A camera unit clips under a drone on two fixed hooks. This part holds one hook and lets go when a thumb presses it. Sizes run outwards from the unit's axis and upwards from the underside of the base's floor.

- Hook: 8 wide, tip at 17.8, bearing face at height 13.1, coming down from above. It must be drawn tight.
- Guide: channel 11.1 wide, floor at 2.95. It leads to a window 11.1 × 4.6, centred at height 5.25, in a wall from 19.6 to 22.5.
- A plate covers the channel at height 7.6 and ends 13.0 from the axis.
- Above the plate there is room 12.2 wide, up to height 18.7.
- Spring: 3.8 across, centred at height 5.25, from 2.5 to 14.5 at rest; 6 N, rising to 11 N after 2.5 of travel.
- Load: 84 N upwards from the hook in a downward knock, 320 N in a sideways one.
- Rain and dust, no lubrication. 600 a year.

Thumb button, guide and catch are one piece, so no joint carries the 320 N. It is milled from 7075-T6, hard anodised and PTFE-coated to run dry.

The 11 × 4.5 mm button fills the window and stands 5 mm out of the wall. A step up to height 9.3 meets the wall above the window and stops the latch outwards. Inwards, the blade meets the plate after 2.5 mm; the barb's tip is then at 16.9, clear of the hook by 0.9 mm.

The blade is 1.9 mm thick. With 320 N about 1.9 mm off its middle, it bends at 320 × 1.9 / 6.6 = 92 MPa, well within 7075. The barb's upper side slopes 25° from upright, so the hook pushes it in. Its underside rises 6° outwards and draws the unit tight. At 84 N that wedge gives back 8.8 N, more than the spring's 7 N or so there, and at 320 N it gives 34 N; friction must help, which needs a test.

A 4 mm slot in the tail lets the spring drop in from above.

The part in FreeCAD (millimetres):

```python
"""Latch. Button, stop step, blade and barb in one: pressed in, it frees the aircraft's hook.

That hook is 8 wide, reaches in to 17.8 from the axis and bears at height 13.1, so the
barb's wedge meets it before the latch reaches its stop, and draws the unit tight"""

import FreeCAD as App
import Part
from FreeCAD import Vector
from math import radians, tan

EDGE = 0.3
BUTTON_W, BUTTON_H, BUTTON_R, BUTTON_LOW, BUTTON_TIP = 11, 4.5, 1, 3, 27.5
LATCH_TAIL, TAIL_LEAD, BLADE_IN, BLADE_OUT, BARB_X, LATCH_STOP = 11.6, 1, 15.5, 17.4, 19.4, 19.6
LATCH_STEP = 9.3
BARB_LOW = 13
BARB_NOSE = 13.6
LATCH_TOP = 18.2
BARB_RAMP, BARB_WEDGE = 25, 6                # degrees of the lead-in from upright, and of the underside from level
SPRING_HOLE = 4
SPRING_OUT = 14.5


def barb():
    """Root, tip, nose and top of the latch's barb, as (x, z)."""
    return [(BLADE_OUT, BARB_LOW), (BARB_X, BARB_LOW + (BARB_X - BLADE_OUT) * tan(radians(BARB_WEDGE))),
            (BARB_X, BARB_NOSE), (BARB_X - (LATCH_TOP - BARB_NOSE) * tan(radians(BARB_RAMP)), LATCH_TOP)]


profile = [(LATCH_TAIL, BUTTON_LOW), (LATCH_STOP, BUTTON_LOW), (LATCH_STOP, LATCH_STEP), (BLADE_OUT, LATCH_STEP), *barb(),
           (BLADE_IN, LATCH_TOP), (BLADE_IN, BUTTON_LOW + BUTTON_H), (LATCH_TAIL, BUTTON_LOW + BUTTON_H)]
points = [Vector(x, -BUTTON_W / 2, z) for x, z in profile]
latch = Part.Face(Part.makePolygon(points + points[:1])).extrude(Vector(0, BUTTON_W, 0))
tail_edges = [e for e in latch.Edges
              if e.CenterOfMass.x < LATCH_TAIL + 0.01 and abs(e.CenterOfMass.y) > BUTTON_W / 2 - 0.01]
latch = latch.makeChamfer(TAIL_LEAD, tail_edges)      # the tail fills its channel, under the latch plate

button = Part.makeBox(BUTTON_TIP - LATCH_STOP, BUTTON_W, BUTTON_H, Vector(LATCH_STOP, -BUTTON_W / 2, BUTTON_LOW))
long_edges = [e for e in button.Edges if LATCH_STOP + 0.01 < e.CenterOfMass.x < BUTTON_TIP - 0.01]
button = button.makeFillet(BUTTON_R, long_edges)
button = button.makeChamfer(EDGE, [e for e in button.Edges if e.CenterOfMass.x > BUTTON_TIP - 0.01])
latch = latch.fuse(button).removeSplitter()

# the spring drops in between the tail's two prongs
spring = Part.makeBox(SPRING_OUT - LATCH_TAIL, SPRING_HOLE, BUTTON_H, Vector(LATCH_TAIL, -SPRING_HOLE / 2, BUTTON_LOW))
latch = latch.cut(spring)

result = latch
Part.show(result)
```
